Please design the floor of a small outdoor robot's body; we need 50 a year. Datum: the body's middle, x lengthwise.

It closes the underside between end walls with inner faces at x = ±223.5 and sides with inner faces at y = ±203. The walls' inner faces cut the four corners at 45°, down to y = ±159 at the ends. It also closes two side pods, 252 mm wide inside, that reach y = ±298.

It carries about 10 kg, with jolts to 3.7 g:
- battery tray at (±12, ±167), M5
- six M4 rubber mounts at x = -151 and -67, y = -167, 8 and 167
- M4 feet at x = 64, 172 (y = ±136); 51, 109 (y = 240); -112, -40 (y = 228 and 256); -114, -30, -14, 114 (y = -212)

A finger must reach the brake levers above (119.5, ±42), through 40 mm holes that removable rubber grommets close. Wet grass and stones pass below. It joins a welded steel frame.

The frame around it is welded steel, so the floor is S235 sheet that can be welded in and coated with it. Laser cutting gives the outline and all 26 holes in one step, with no bends.

Thickness is 2 mm. Spread over the main panel, 10 kg at 3.7 g is 363 N, and a sheet of 447 x 406 mm, simply supported on all four sides, then sags about 1.7 mm. The tongues leave over 250 mm of each side unsupported, so the floor can sag more. At worst, held by the end walls alone and with the whole load across its middle, it sags about 12 mm and is stressed to 150 MPa; S235 yields at 235 MPa, so it springs back.

The outline stays 0.1 mm inside the walls. Two tongues, 251.6 mm wide, run out to y = ±297.8 and close the pods, so no separate pod bottoms are needed.

Holes of 5 and 4 mm take pressed-in studs, so each unit is fastened from above. The rubber mounts get 4.5 mm clearance holes. Two 40 mm holes give access to the brake levers. Hands meet the outer edge, so it is broken by 0.3 mm on both faces. The two 40 mm holes are broken by 0.3 mm on both faces too, as sharp edges there can cut the finger that reaches through.

CAD program (FreeCAD, mm):

```python
"""Floor."""

import math
import FreeCAD as App
import Part
from FreeCAD import Vector

PLAY = 0.2
MOTOR_Y = 42
MOTOR_L = 105
BRAKE_L = 38
RELEASE_HOLE = 40
RELEASE_REACH = 20
TUBE = 25
RAIL_Y = 193
WALL_X = 226
WALL_T = 2.5
WALL_HALF = 160
BODY_Y = RAIL_Y + TUBE / 2
FLOOR_T = 2
POD_Y = 300
POD_X = 128
POD_T = 2
TRAY_STUDS = [(x, y) for x in (-12, 12) for y in (-167, 167)]
DRIVE_AMPS = [(118, y, 120, 80, 38) for y in (-136, 136)]
CONTACTOR, FUSE_BLOCK, BUSBAR = (80, 240, 70, 44, 58), (-76, 228, 84, 24, 26), (-76, 256, 84, 16, 20)
CONVERTER_SIZE = (96, 58, 32)
CONTROL_CONVERTER, SHUNT = (-72, -212, *CONVERTER_SIZE), (50, -212, 140, 56, 40)
FLOOR_UNITS = [*DRIVE_AMPS, CONTACTOR, FUSE_BLOCK, BUSBAR, CONTROL_CONVERTER, SHUNT]
PLATE_X = -109
UNIT_EAR = 6
BUFFERS = [(PLATE_X + x, y) for x in (-42, 42) for y in (-167, 8, 167)]
CLEAR = {3: 3.4, 4: 4.5, 5: 5.5, 6: 6.6, 8: 9}
EDGE_BREAK = 0.3  # brushed onto the panels' bare edges before they are coated


def outline(corners):
    """A face from corners (x, y, radius)."""
    points, stops = [Vector(c[0], c[1], 0) for c in corners], []
    for k, corner in enumerate(corners):
        here, radius = points[k], corner[2]
        back = (points[k - 1] - here).normalize()
        on = (points[(k + 1) % len(points)] - here).normalize()
        half = back.getAngle(on) / 2
        leg, bulge = radius / math.tan(half), radius / math.sin(half) - radius
        stops.append((here + back * leg, here + (back + on).normalize() * bulge, here + on * leg))
    edges = []
    for stop, following in zip(stops, stops[1:] + stops[:1]):
        edges.append(Part.Arc(*stop).toShape())
        edges.append(Part.LineSegment(stop[-1], following[0]).toShape())
    return Part.Face(Part.Wire(edges))


def across_x(corners):
    """The corners, then their mirror images on the -x side."""
    return [*corners, *[(-c[0], *c[1:]) for c in reversed(corners)]]


def across_y(corners):
    return [*corners, *[(c[0], -c[1], *c[2:]) for c in reversed(corners)]]


def ears(unit):
    """The two screw holes of an electrical unit."""
    return [(unit[0] + s * (unit[2] / 2 - UNIT_EAR), unit[1]) for s in (-1, 1)]


def drills(places, diameter):
    return [Part.makeCylinder(diameter / 2, FLOOR_T + 2, Vector(x, y, -1)) for x, y in places]


WALL_CUT = BODY_Y - WALL_HALF  # the corners are cut off for the steered tyres
UNIT_STUDS = [ear for unit in FLOOR_UNITS for ear in ears(unit)]
RELEASE_X = WALL_X - WALL_T - MOTOR_L - BRAKE_L / 2
RELEASE_HOLES = [(RELEASE_X + RELEASE_REACH, s * MOTOR_Y) for s in (-1, 1)]

inset = WALL_T + PLAY / 2
slant, pod = inset * math.tan(math.radians(22.5)), POD_T + PLAY
flat = outline(across_y(across_x([
    (WALL_X - inset, WALL_HALF - slant, WALL_T),
    (WALL_X - WALL_CUT - slant, BODY_Y - inset, WALL_T),
    (POD_X - pod, BODY_Y - inset, 2),
    (POD_X - pod, POD_Y - pod, 3),
])))
blank = flat.extrude(Vector(0, 0, FLOOR_T)).cut(drills(RELEASE_HOLES, RELEASE_HOLE)).Solids[0]

# The edges that a hand meets: the rim, and the holes that a finger reaches through.
bare = [e for e in blank.Edges if abs(e.CenterOfMass.z - FLOOR_T / 2) > FLOOR_T / 4]
blank = blank.makeChamfer(EDGE_BREAK, bare)

screw_holes = []
for places, diameter in ((TRAY_STUDS, 5), (UNIT_STUDS, 4), (BUFFERS, CLEAR[4])):
    screw_holes += drills(places, diameter)

result = blank.cut(screw_holes)
Part.show(result)
```
